Live steel and ribbon pieces are threaded on a 10 mm tie rod, and this part keeps them from touching it. The voltage is 660 V and the pieces run at about 190 °C.

At each end of the stack the part enters a porcelain with a 15.5 mm bore, which ends at an inner lip. The two lips are 442.5 mm apart, face to face. Measured from each lip, live metal starts 19.5 mm in. The smallest bore that must slide over the part is 14.4 mm, and nearly eighty pieces have to be threaded on.

The stack settles and shortens by a millimetre or so under its clamp, and none of that force may reach this part. Creepage from live metal to the rod must be at least 14 mm wherever the part lies between the lips. We use 8,000 a year.

A fired ceramic tube this long and thin would crack in handling, and most plastics fail near 190 °C. I wind silicone-bonded mica paper on a mandrel, cure it and cut it to length. Winding gives an even wall: 10.5 mm bore over the rod and 14 mm outside, 1.75 mm thick.

The length is 436.5 mm, which leaves 6 mm of float between the lips. Settling therefore never loads the sleeve. Float costs creepage, so I check it pushed fully to one end. At the other end it still runs 19.5 − 6 = 13.5 mm past the live metal. Its end face and chamfer bring the path to the rod to 14.8 mm, above the 14 mm asked.

Both ends have a 0.8 mm chamfer outside, because the tightest pieces pass over with only 0.4 mm of play on the diameter.

The part in FreeCAD (millimetres):

```python
"""Rod sleeve."""

import FreeCAD as App
import Part
from FreeCAD import Vector

ROD_HOLE = 10.5
NUT_H = 8.4
LOCK_T = 2.2
CONE_H = 2.8
WASHER_T = 1.5
CUSHION_T = 0.5                                     # mica between rod washer and porcelain
BUSH_H = 7
PORCELAIN_H = 22
LIP_H = 4
SLEEVE_D, SLEEVE_LEAD = 14, 0.8                     # with a lead-in for the pieces of the stack
SLEEVE_FLOAT = 6                                    # end float between the lips, so that it takes no clamp load
LAYERS, PITCH, TAP, YELLOW_GAPS = 24, 17, 16, 8     # layers and gaps count from the top
RIBBON_T = 1
MICA_T = 1.5
BACKING_T = 1.5
COLLAR_L = 4
LONG_L = PITCH - RIBBON_T
SHORT_L = LONG_L - MICA_T - BACKING_T
LUG_T = MICA_T + BACKING_T                          # a tap lug takes the place of a mica and its backing washer
M8_NUT_H = 6.8
SMALL_WASHER_T = 1.6
M8_CONE_H = 2.2
M6_NUT_H = 5.2
M6_LOCK_T = 1.6
THICK = {"Element": RIBBON_T, "Mica washer": MICA_T, "Backing washer": BACKING_T, "Terminal lug": LUG_T,
         "Long spacer": LONG_L, "Long yellow spacer": LONG_L, "Short spacer": SHORT_L, "Short yellow spacer": SHORT_L,
         "Collar": COLLAR_L, "Stack insulator": PORCELAIN_H, "Cushion washer": CUSHION_T, "Stack spring washer": CONE_H,
         "Rod washer": WASHER_T, "Rod spring washer": LOCK_T, "Rod nut": NUT_H, "Cup bushing": BUSH_H,
         "Terminal spring washer": M8_CONE_H, "Terminal nut": M8_NUT_H,
         "Earth washer": SMALL_WASHER_T, "Earth spring washer": M6_LOCK_T, "Earth nut": M6_NUT_H}
BARRIER = ["Mica washer", "Backing washer"]


def stack(terminal):
    """One rod's pieces from porcelain to porcelain, upward. Mica changes rods at each gap, so the current zigzags."""
    names = ["Stack insulator", "Mica washer", *(["Terminal lug"] if terminal else BARRIER[::-1]), "Element"]
    for gap in range(LAYERS - 1, 0, -1):
        spacer = "yellow spacer" if gap <= YELLOW_GAPS else "spacer"
        if gap % 2 == terminal:
            names += [*BARRIER, f"Short {spacer}", "Element"]
        elif terminal and gap == TAP:
            names += ["Terminal lug", f"Short {spacer}", "Element"]
        else:
            names += [f"Long {spacer}", "Element"]
    return names + [*(["Terminal lug"] if terminal else BARRIER), "Collar", *BARRIER[::-1], "Stack insulator"]


STACK_L = sum(THICK[name] for name in stack(True))
outside = SLEEVE_D
bore = ROD_HOLE
height = STACK_L - 2 * LIP_H - SLEEVE_FLOAT
edge = SLEEVE_LEAD

part = Part.makeCylinder(outside / 2, height)
part = part.makeChamfer(edge, [e for e in part.Edges if isinstance(e.Curve, Part.Circle)])
part = part.cut(Part.makeCylinder(bore / 2, height + 2, Vector(0, 0, -1)))

result = part
Part.show(result)
```
